About 0.3 kg of electronics in a drone's body needs a floor that insulates it from the battery pack, whose top is 7 mm below. The floor lies on three crosswise bars, 6 mm wide, at 0, 60 and 118 mm from the front one, each with M3 threads 36 mm either side of the middle; a circuit board of 84 by 72 mm, at up to 59 V, stands on spacers 6 mm high over the first two bars' screws, four rubber mounts snap into 5 mm holes at 84 and 136 mm back, 26 mm either side, and a radio of 22 by 38 mm is taped down with its centre 164 mm back and 28 mm to the right. The side plates are 97 mm apart, landings reach 2 g, and 100 are needed a year.

Bare contacts on the board make an insulator the safe choice, and at 2 g the load is only about 6 N. Phenolic laminate of 2 mm does both, and a router cuts it from sheet with all its holes in one set-up.

The plate is 82 mm wide, so it drops in between the side plates with room for leads along them. Behind the rear mounts only the radio needs support, so the plate narrows there to a tongue 27 mm wide on the right.

Two windows, 60 by 52 mm under the board and 38 by 68 mm between the rubber mounts, take out about 16 g of 38. In the first window only air insulates the board's contacts from the pack: 6 + 2 + 7 = 15 mm, less 1 mm of pins, which is ample where 59 V needs about 1 mm. I place them so that a strip 14 mm wide stays over the middle bar, and 4.5 mm stays between the second window and the mounts' holes. The window corners have a radius of 8 mm. The board's screws pass through spacers and deck into the bars, so only the third bar needs two screws of its own.

CAD program (FreeCAD, mm):

```python
"""Deck. Its underside is z = 0; the front bar lies at y = -82, y runs back, and x runs to the right as seen from the front."""

import math
import FreeCAD as App
import Part
from FreeCAD import Vector

CLEAR = {2.5: 2.9, 3: 3.4, 4: 4.5, 5: 5.3}
PLATE = 2
BAR_HOLE_X = 36
HIGH_BARS = (-82, -22, 36)
BOARD_Y = (HIGH_BARS[0] + HIGH_BARS[1]) / 2
DECK_OUTLINE = [(-41, -88, 5), (41, -88, 5), (41, 102, 5), (14, 102, 4), (14, 64, 4), (-41, 64, 5)]
DECK_WINDOWS = [(0, BOARD_Y, 60, 52), (0, 22, 38, 68)]
DAMPER_HOLE = 5
DAMPERS = [(x, y) for x in (-26, 26) for y in (2, 54)]


def outline(points):
    """A face through corners (x, y, radius)."""
    arcs = []
    for before, (x, y, r), after in zip([points[-1], *points], points, [*points[1:], points[0]]):
        at = Vector(x, y, 0)
        a = (Vector(before[0], before[1], 0) - at).normalize()
        b = (Vector(after[0], after[1], 0) - at).normalize()
        half = a.getAngle(b) / 2
        middle = at + (a + b).normalize() * (r / math.sin(half) - r)
        arcs.append((at + a * (r / math.tan(half)), middle, at + b * (r / math.tan(half))))
    edges = []
    for arc, following in zip(arcs, [*arcs[1:], arcs[0]]):
        edges.append(Part.Arc(*arc).toShape())
        edges.append(Part.LineSegment(arc[2], following[0]).toShape())
    return Part.Face(Part.Wire(edges))


def box(x, y, w, h, r):
    return [(x - w / 2, y - h / 2, r), (x + w / 2, y - h / 2, r), (x + w / 2, y + h / 2, r), (x - w / 2, y + h / 2, r)]


def prism(points, amount):
    return outline(points).extrude(Vector(0, 0, amount))


def holes(points, d, depth):
    return [Part.makeCylinder(d / 2, depth, Vector(x, y, 0)) for x, y in points]


SIDES = (-1, 1)
DECK_HOLES = [(s * BAR_HOLE_X, y) for y in HIGH_BARS for s in SIDES]

deck = prism(DECK_OUTLINE, PLATE)
deck = deck.cut(holes(DECK_HOLES, CLEAR[3], PLATE))
deck = deck.cut(holes(DAMPERS, DAMPER_HOLE, PLATE))
deck = deck.cut([prism(box(*window, 8), PLATE) for window in DECK_WINDOWS])

result = deck
Part.show(result)
```
